In a vibrating bowl, loose M5 nuts climb this part from the floor to the sorting stretch near the rim.

Heights are from the bowl's underside; angles run anticlockwise from the right, seen from above.

- Nuts: 8 mm across flats, 9.2 mm across corners, 4.7 mm high. They travel anticlockwise and must stay against the wall.
- The wall's inside radius is 112.5 mm; wall and floor are stainless 304.
- The floor is a cone, 20 mm high at 27 mm radius and 8 mm at the wall. A recess in its edge, from 130° to 148°, takes the foot of this part. Nuts must meet no step up there.
- The top end is at 152°, two turns higher, with the middle of its surface at 89.8 mm.
- Over the last 30° a fixed wire hangs about 5.5 mm above the bare surface. Flat nuts must pass under it.
- The bowl twists 0.2° each way at 100 Hz.
- One per machine, 120 a year.

Nuts need a steady, gentle climb with the wall as their guide. A flat strip of stainless 304, 12 × 1.5 mm, rolled on edge to a helix, gives that in one piece and welds to the bowl.

- **Width:** 12 mm carries one nut of 9.2 mm over its corners, with 2.8 mm to spare.
- **Cant:** the strip falls 8° toward the wall, so shaking moves the nuts outward and not off the edge.
- **Climb:** it rises 81 mm in 742°, or 39 mm a turn. At 106.4 mm radius that is a slope of 3.4°.
- **Foot:** the surface starts 0.15 mm below the floor's face, so nuts slide onto it without a step up.

It is lined with 1 mm of polyurethane together with the welded bowl, except at its top end. There the lining would cut the 5.5 mm under the wire to 4.5 mm, and a 4.7 mm nut would jam.

The part in build123d (millimetres):

```python
"""Nut bowl ledge."""

import math
from collections import namedtuple
from build123d import *

SIDES = {"left": -1, "right": 1}


def about(middle, size):
    return middle - size / 2, middle + size / 2


CLEARANCE = {3: 3.4, 4: 4.5, 5: 5.5, 6: 6.6, 8: 9, 10: 11}
SUB_AT = {"left": (-574, 100, 107), "right": (579, 121, 137)}
BOWL_AT = {"left": (-579, 121), "right": (590, 140)}
TOP_FRAME_Z = (167, 175)
Coil = namedtuple("Coil", "r z start sweep rise")  # a helix from its lower end; the sweep is negative for clockwise
BOWL_T = 1.5
BOWL_FLOOR_Z = (8, 20)
BOWL_CROWN = 27
LEDGE_W = 12
SEAM = 0.1
BOWL_R, LEDGE_SWEEP = {"left": 114, "right": 106}, {"left": 742, "right": 701}
LEDGE_CANT = 8
LEDGE_SUNK = 0.15
SPILL_ANGLES = {"left": (152, 175), "right": (304, 258)}
SCREW_LEDGE_Z = 104.6
TRACK_Z = (365, 377)
GROOVE = {"left": (8.4, 5), "right": (5.4, 5.5)}
DRIVES = {side: Pos(*BOWL_AT[side], SUB_AT[side][2]) for side in SIDES}
BOWLS = {side: DRIVES[side] * Pos(0, 0, TOP_FRAME_Z[1]) for side in SIDES}
OUTLET_Z = {side: tuple(z - BOWLS[side].position.Z for z in TRACK_Z) for side in SIDES}
LEDGE_END = {"left": OUTLET_Z["left"][1] - GROOVE["left"][1] - 2 * SEAM, "right": SCREW_LEDGE_Z}  # height of its middle


def outline(corners):
    """A sketch through corners (u, v) or (u, v, radius)."""
    turning = sum(a[0] * b[1] - a[1] * b[0] for a, b in zip(corners, [*corners[1:], corners[0]]))
    with BuildSketch() as sketch:
        Polygon(*(c[:2] for c in (corners if turning > 0 else corners[::-1])), align=None)
        for u, v, radius in (c for c in corners if len(c) == 3):
            fillet(sketch.vertices().sort_by_distance((u, v, 0))[0], radius)
    return sketch.sketch


def oblong(us, vs, radius=0):
    return outline([(u, v, radius) if radius else (u, v) for u, v in ((us[0], vs[0]), (us[1], vs[0]), (us[1], vs[1]), (us[0], vs[1]))])


def wind(section, coil, mode=Mode.ADD):
    """Sweeps a section, drawn about its middle, upward along a coil."""
    path = Edge.make_helix(coil.rise * 360 / abs(coil.sweep), coil.rise, coil.r, center=(0, 0, coil.z), lefthand=coil.sweep < 0)
    steps, start = math.ceil(abs(coil.sweep) / 90), Rot(0, 0, coil.start)
    path = Wire([path.trim(k / steps, (k + 1) / steps) for k in range(steps)])
    sweep(start * (Plane.XZ * Pos(coil.r, coil.z) * section), start * path, is_frenet=True, mode=mode)


def bowl_floor_line(side):
    (low, high), rim = BOWL_FLOOR_Z, BOWL_R[side] - BOWL_T - SEAM
    return [(CLEARANCE[10] / 2, high), (BOWL_CROWN, high, 10), (rim, low)]


def floor_level(side, radius):
    _, (crown, high, _), (rim, low) = bowl_floor_line(side)
    return high - (high - low) * (radius - crown) / (rim - crown)


def ledge_coil(side):
    end_angle, end_z, sweep_by, r = SPILL_ANGLES[side][0], LEDGE_END[side], -SIDES[side] * LEDGE_SWEEP[side], BOWL_R[side] - BOWL_T - SEAM - LEDGE_W / 2
    foot = floor_level(side, r) - LEDGE_SUNK
    return Coil(r, foot - BOWL_T / 2, end_angle - sweep_by, sweep_by, end_z - foot)


def canted_strip(width, cant):
    return Rot(0, 0, -cant) * oblong(about(0, width), about(0, BOWL_T))


side = "left"

with BuildPart() as part:
    wind(canted_strip(LEDGE_W, LEDGE_CANT), ledge_coil(side))

result = part.part
```
